This part closes the gear case in a toy robot's trunk and guides the slider that lifts its arms; 100,000 a year. Datum is the case's rim (bore 41 mm) and the axis of its 3 mm spindle, y to the back. Two 2 mm gear pins at (8.1, 8.7) and (-2.5, 10.7) mm end 2.3 mm up; the gears on them end 5.2 and 0.3 mm below the rim. The case has bosses for two 2.2 mm screws at (-15, 7) and (15, -7) mm. A fixed crank sweeps the front half, 18 mm in radius, from 3.8 to 6.8 mm up. The nylon slider is 34.4 mm wide, 3 mm thick and lies from y = -19.5 to 24.1, its underside 7.2 mm up. It moves 10 mm each way in x, swells 0.3 mm when damp, and has a 6 mm bar at y = 0 that sticks out at both sides. Two 6.5 mm springs with shoes lie along x at y = 18.8, their axis 8.7 mm up; at rest the shoes stay 4 mm apart. A lid closes all at 10.4 mm, held by three 2.2 mm screws at (±12, -22.5) and (0, 27.5) mm. Forked ribs of the trunk at x = ±30.3 mm have 1.5 mm slots, centred 0.7 mm up, that end 16.1 mm before and behind the axis. They take 0.15 N m.

Gear cover and slider guide could be two parts, but the slider works against a crank on the spindle. In one piece, the spindle's bearing and the guide stay in line without adjustment. Acetal serves both: it is a greased bearing for steel and slides well against nylon. Injection moulding forms the bearing, pin seats and guide together.

The plate is 1.4 mm thick. On it stands a tray about 55.6 mm long inside: 34.4 + 2 x 10 leaves 0.6 mm at each end. Fore and aft it leaves 0.8 mm, so the damp slider still moves. Two rails carry the slider's edges with 0.1 mm below them, clear of the crank, and notches in the side walls let its bar through.

A block in the middle stops both spring shoes. Four ears reach 16 mm before and behind the axis and bear in the trunk's forks: 0.15 N m / 61 mm is only 2.5 N. A 2 mm hole, 14 mm ahead of the spindle, takes a peg that sets the crank's angle.

The model, in CadQuery:

```python
"""Punch deck. Closes the waist's gear case, and carries the pusher, which is the slider.

z = 0 lies 115.3 mm below the case's rim; in closing() it lies 12.7 mm below the rim.
"""

import math
import cadquery as cq

SMALL_PILOT = 1.75
SMALL_CLEAR = 2.5
SMALL_BOSS = 4.6
PIN_SEAT = 2.1
AXLE_RUN = 3.15
MODULE = 0.5
STAGES = (8, 32), (8, 35), (8, 36)
MESH_PLAY = 0.03  # the bores' play adds 0.15 under load
MOTOR_X = 13
FIRST_R = 11.9  # first pin from the axle
CASE_R = 21.7
CASE_WALL = 1.2
CASE_H = 12.7
PLANES = (2.4, 4.4), (4.9, 7.5), (8, 12.4)  # the three meshes
GEAR_PIN_Z, GEAR_PIN_L, GEAR_PIN_BOSS = 1, 14, 4
COVER_T = 1.4
COVER_SCREW_R, COVER_SCREW_ANGLES = 16.5, (155, 335)
BEARING_TOP = 16.2
PUNCH_UNIT_Z = 102.6
CRANK_R = 14
TIMING_D = 2
STROKE = 10
PUSHER_Z, PUSHER_T, PUSHER_W, WING_X, WING_FRONT, WING_BACK = 124, 3, 6, 17.2, -19.5, 24.5
PUSHER_SPARE = 0.6  # between the pusher's stroke and the deck's wall
CENTRING_Y = 18.8
CENTRING_LUG = 4
CENTRING_D = 6.5
SLIDE_PLAY = 0.2
DECK_WALL = 1.3
DECK_EAR_X = 33
DECK_EAR_Y = 16


def sin(degrees):
    return math.sin(math.radians(degrees))


def cos(degrees):
    return math.cos(math.radians(degrees))


def tan(degrees):
    return math.tan(math.radians(degrees))


def polar(r, degrees):
    return r * cos(degrees), r * sin(degrees)


def both(x, *rest):
    """A place and its mirror image across x = 0."""
    return (x, *rest), (-x, *rest)


def level(z):
    return cq.Workplane("XY", origin=(0, 0, z))


def cone(tip, way, d, length, draft=0.8):
    """A boss or core pin: d across at its tip, widening along way."""
    if not draft:
        return cq.Solid.makeCylinder(d / 2, length, cq.Vector(tip), cq.Vector(way))
    return cq.Solid.makeCone(d / 2, d / 2 + length * tan(draft), length, cq.Vector(tip), cq.Vector(way))


def post(at, d, tip, root, draft=0.8):
    """The same along z, at x, y."""
    return cone((*at, tip), (0, 0, root - tip), d, abs(root - tip), draft)


def pilot(mouth, way, d, depth):
    """A cored hole for a thread-forming screw, d across a little inside its mouth."""
    return cq.Solid.makeCone(d / 2 + 0.03, d / 2 + 0.03 - depth * tan(0.6), depth, cq.Vector(mouth), cq.Vector(way))


def block(at, size, tip, root, radius=0, draft=0.8):
    """A block or pocket along z: size (x, y) at its tip, widening toward its root."""
    ends = []
    for more in (0, abs(root - tip) * tan(draft)):
        end = cq.Sketch().rect(size[0] + 2 * more, size[1] + 2 * more)
        if radius:
            end = end.vertices().fillet(radius + more).reset()
        ends.append(end)
    return (
        cq.Workplane("XY", origin=(*at, tip))
        .placeSketch(ends[0], ends[1].moved(cq.Location(cq.Vector(0, 0, root - tip))))
        .loft(ruled=True)
    )


def lead_in(at, way, d, size=0.3):
    """The chamfer at the mouth of a bore that runs along way."""
    return cq.Solid.makeCone(d / 2 + size, d / 2 - 0.1, size + 0.1, cq.Vector(at), cq.Vector(way))


def apex(a, b, opposite):
    """The angle between two sides of a triangle."""
    return math.degrees(math.acos((a * a + b * b - opposite * opposite) / (2 * a * b)))


CENTRES = [MODULE * sum(stage) / 2 + MESH_PLAY for stage in STAGES]
FIRST_ANGLE = apex(MOTOR_X, FIRST_R, CENTRES[0])
FIRST_AT = polar(FIRST_R, FIRST_ANGLE)
SECOND_AT = polar(CENTRES[2], FIRST_ANGLE + apex(FIRST_R, CENTRES[2], CENTRES[1]))
COVER_SCREWS = [polar(COVER_SCREW_R, angle) for angle in COVER_SCREW_ANGLES]
COVER_TOP = CASE_H + COVER_T


def closing(plate):
    """A plate that closes a gear case: its spigot, the axle's outer bearing and the pins' upper seats."""
    spigot = level(CASE_H).circle(CASE_R - CASE_WALL - 0.05).circle(CASE_R - 2 * CASE_WALL).extrude(-1.2)
    cover = (
        plate.union(spigot)
        .union(post((0, 0), 6.4, BEARING_TOP, COVER_TOP))
        .cut(post((0, 0), AXLE_RUN, CASE_H, BEARING_TOP, 0))
        .cut(lead_in((0, 0, CASE_H), (0, 0, 1), AXLE_RUN))
        .union(post(FIRST_AT, GEAR_PIN_BOSS, PLANES[1][1] + 0.2, CASE_H))
    )
    for at, mouth in ((FIRST_AT, PLANES[1][1] + 0.2), (SECOND_AT, CASE_H)):
        cover = (
            cover.union(post(at, GEAR_PIN_BOSS, GEAR_PIN_Z + GEAR_PIN_L + 1.1, COVER_TOP))
            .cut(post(at, PIN_SEAT - 0.05, GEAR_PIN_Z + GEAR_PIN_L + 0.1, mouth))
            .cut(lead_in((*at, mouth), (0, 0, 1), PIN_SEAT))
        )
    for at in COVER_SCREWS:
        cover = cover.cut(post(at, SMALL_CLEAR, CASE_H, COVER_TOP, 0))
    return cover


DECK_Z = PUNCH_UNIT_Z + COVER_TOP
PUSHER_FOOT, PUSHER_TOP = PUSHER_Z - PUSHER_T / 2, PUSHER_Z + PUSHER_T / 2
LID_Z = PUSHER_TOP + SLIDE_PLAY
PUSHER_END = STROKE + PUSHER_SPARE
DECK_SIZE = 2 * (WING_X + PUSHER_END), WING_BACK - WING_FRONT + 2 * SLIDE_PLAY
DECK_AT = 0, (WING_FRONT + WING_BACK) / 2
LID_SCREWS = (-12, WING_FRONT - 3), (12, WING_FRONT - 3), (0, WING_BACK + 3)

outer = [size + 2 * DECK_WALL for size in DECK_SIZE]
foot = level(CASE_H).center(*DECK_AT).rect(outer[0] + 0.6, outer[1] + 0.6).extrude(COVER_T).edges("|Z").fillet(1.8)
ears = (
    level(CASE_H)
    .pushPoints([*both(DECK_EAR_X - 4, DECK_EAR_Y - 4), *both(DECK_EAR_X - 4, 4 - DECK_EAR_Y)])
    .rect(8, 8)
    .extrude(COVER_T)
    .edges("|Z")
    .fillet(1)
)
plate = (
    level(CASE_H)
    .circle(CASE_R - 0.1)
    .extrude(COVER_T)
    .union(foot)
    .union(level(CASE_H).pushPoints(LID_SCREWS).circle(SMALL_BOSS / 2 + 0.4).extrude(COVER_T))
    .union(ears)
)

deck = block(DECK_AT, outer, LID_Z, DECK_Z, 1.5)
for at in LID_SCREWS:
    deck = deck.union(post(at, SMALL_BOSS, LID_Z, DECK_Z))
deck = deck.cut(block(DECK_AT, (DECK_SIZE[0] - 0.15, DECK_SIZE[1] - 0.15), DECK_Z, LID_Z))
for at in both(DECK_SIZE[0] / 2, 0):
    deck = deck.cut(block(at, (6, PUSHER_W + 0.6), PUSHER_FOOT - 0.3, LID_Z))
# rails under the pusher's edges and the springs
for y in (WING_FRONT + 0.2, WING_BACK - 0.2):
    deck = deck.union(block((0, y), (DECK_SIZE[0] + 1, 2), PUSHER_FOOT - 0.1, DECK_Z))
for y in (-1.8, 1.8):
    deck = deck.union(block((0, CENTRING_Y + y), (DECK_SIZE[0] + 1, 1), PUSHER_Z - CENTRING_D / 2 + 0.1, DECK_Z))
deck = deck.union(block((0, CENTRING_Y), (CENTRING_LUG - 0.05, 3.6), PUSHER_FOOT - SLIDE_PLAY, DECK_Z))  # stops both shoes at the middle
deck = deck.cut(block((0, CENTRING_Y), (1.5, 2), PUSHER_FOOT - 4.6, PUSHER_FOOT))
deck = deck.union(closing(plate).translate((0, 0, PUNCH_UNIT_Z)))
for at in LID_SCREWS:
    deck = deck.cut(pilot((*at, LID_Z), (0, 0, -1), SMALL_PILOT, LID_Z - DECK_Z))
deck = deck.cut(post((0, -CRANK_R), TIMING_D, DECK_Z - COVER_T, DECK_Z, 0))  # with the trunk straight, a peg here times the crank as it is pressed on

result = deck
```
